Please design the bar and fixed jaw of a hand-tightened bar clamp; we need 20,000 a year.

Measure from the bar's centreline. A sliding arm surrounds the bar with a window of 27.4 x 15 mm, corner radius 2 mm. It cocks about one degree to lock, pressing with about 50 kN on each of the bar's two narrow edges, at points 20 mm apart. The arm is 19.5 mm long at the centreline. A 5 x 18 mm grooved pin must stop it at the free end.

The clamping force is 7.5 kN, parallel to the bar and 133.5 mm from the centreline. It comes from a 30 mm round pad whose face draws back to 3.5 mm in front of the arm. The jaws must open to 500 mm, plus 12 mm for winding the pad forward.

The fixed jaw has to pass between slats 40 mm apart. Keep the part under 2.3 kg. It will meet damp, glue and weld spatter.

The offset force puts 7.5 kN × 133.5 mm, about 1,000 N m, into the bar. A section of 27 x 14 mm fits the window and sees about 630 MPa, rising to about 900 MPa inside the 16 mm bend. That calls for hardened 42CrMo4.

Rail, bend, leg and foot are one drop forging, so no joint carries the moment. It is forged flat. Only the foot's face and the rail's narrow edges are milled; the wide faces stay as forged, with 1 mm of play in the window. The edges keep flat lands 10 mm wide for the arm to lock on.

Shallow troughs in both faces save mass near the neutral axis. The leg tapers toward the foot, where the moment falls away. The foot is 61 x 28 mm, stands 4 mm proud of the leg and has a rib on its back.

At 602 mm long, with the pin's hole 8 mm from the end, the jaws open to 537.5 mm. Chrome plating resists damp and glue.

The part in CadQuery (millimetres):

```python
"""Frame."""

from math import cos, radians, sin, tan
import cadquery as cq

THROAT = 120
DRAFT = 5
FRAME_L = 602
RAIL_W = 27
RAIL_T = 14
RAIL_CORNER = 2  # between these corners lie the flat lands on which the arm locks
TROUGH_W = 10
TROUGH_DEPTH = 1.8
END_EDGE = 0.8
BEND_R = 16
SHOULDER_DROP = 91  # from the rail's middle to where the leg starts to taper
SHOULDER_R = 15
SLOPE = 45
TAPER_W = 14.5  # the leg's width where it starts to blend into the rib
BLEND_L = 5
FOOT_L = 61
FOOT_W = 28
FOOT_T = 9
FOOT_PROUD = 4
FOOT_CHAMFER = 1
FOOT_ARCH = 50  # the foot's back is arched for draft
FOOT_EDGE = 2
RIB_H = 6
RIB_T = 11
RIB_PAST = 14  # the rib runs on past the middle of the foot
RIB_END_R = 7
RIB_EDGE = 3
AXIS_DROP = RAIL_W / 2 + THROAT
FOOT_X = RAIL_W + FOOT_PROUD
PIN_D = 5
PIN_X = FRAME_L - 8


def leg_section(drop, width, thick=RAIL_T):
    """The rail's section, at a level of the leg; the troughs shrink with it where it tapers."""
    share = (width - 2 * RAIL_CORNER) / (RAIL_W - 2 * RAIL_CORNER)
    depth = TROUGH_DEPTH * share
    radius = (TROUGH_W * share) ** 2 / (8 * depth) + depth / 2
    trough_y = thick / 2 + radius - depth
    rail = (
        cq.Sketch()
        .rect(width, thick)
        .vertices()
        .fillet(RAIL_CORNER)
        .reset()
        .push([(0, -trough_y), (0, trough_y)])
        .circle(radius, mode="s")
        .reset()
    )
    return rail.moved(cq.Location((RAIL_W - width / 2, 0, -drop)))


def foot(rib_from):
    """The fixed jaw's pad, with the rib on its back."""
    back = FOOT_X - FOOT_T
    rib_end = -AXIS_DROP - RIB_PAST
    rib = (
        cq.Workplane("XZ")
        .moveTo(back - RIB_H, -rib_from)
        .lineTo(back - RIB_H, rib_end + RIB_END_R)
        .tangentArcPoint((RIB_END_R, -RIB_END_R))
        .lineTo(FOOT_X - FOOT_EDGE, rib_end)
        .lineTo(FOOT_X - FOOT_EDGE, -rib_from)
        .close()
        .extrude(RIB_T / 2, both=True, taper=DRAFT)
        .faces("<Y or >Y")
        .edges()
        .fillet(RIB_EDGE)
    )
    arch = (
        cq.Workplane("XY", origin=(back + FOOT_ARCH, 0, -AXIS_DROP))
        .circle(FOOT_ARCH)
        .extrude(FOOT_L, both=True)
    )
    pad = (
        cq.Workplane("YZ", origin=(FOOT_X, 0, -AXIS_DROP))
        .slot2D(FOOT_L, FOOT_W, 90)
        .extrude(-2 * FOOT_T)
        .faces(">X")
        .edges()
        .chamfer(FOOT_CHAMFER)
        .intersect(arch)
        .faces("<X")
        .edges()
        .fillet(FOOT_EDGE)
        .union(rib)
    )
    rib_foot = [edge for face in pad.faces().vals() for wire in face.innerWires() for edge in wire.Edges()]
    return pad.newObject(rib_foot).fillet(FOOT_EDGE)


def frame_body():
    """Rail, bend, leg and foot. Origin: the leg's back, level with the rail's middle."""
    angles = [radians(SLOPE * k / 3) for k in range(4)]
    shoulder = [(SHOULDER_DROP + SHOULDER_R * sin(a), RAIL_W - SHOULDER_R * (1 - cos(a))) for a in angles]
    taper_drop = shoulder[-1][0] + (shoulder[-1][1] - TAPER_W) / tan(radians(SLOPE))
    taper = [shoulder[-1], (taper_drop, TAPER_W), (taper_drop + BLEND_L, TAPER_W - BLEND_L, RIB_T - RIB_EDGE)]
    bend = BEND_R + RAIL_W / 2
    path = (
        cq.Workplane("XZ")
        .moveTo(RAIL_W / 2, -SHOULDER_DROP)
        .lineTo(RAIL_W / 2, -bend)
        .tangentArcPoint((bend, bend))
        .lineTo(FRAME_L, 0)
    )
    return (
        cq.Workplane("XY")
        .placeSketch(leg_section(*shoulder[0]))
        .sweep(path)
        .union(cq.Workplane("XY").placeSketch(*[leg_section(*level) for level in shoulder]).loft())
        .union(cq.Workplane("XY").placeSketch(*[leg_section(*level) for level in taper]).loft(ruled=True))
        .union(foot(taper_drop))
        .faces(">X")
        .edges()
        .chamfer(END_EDGE)
    )


pin_hole = cq.Workplane("XZ", origin=(PIN_X, 0, 0)).circle(PIN_D / 2).extrude(RAIL_T, both=True)

result = frame_body().cut(pin_hole)
```
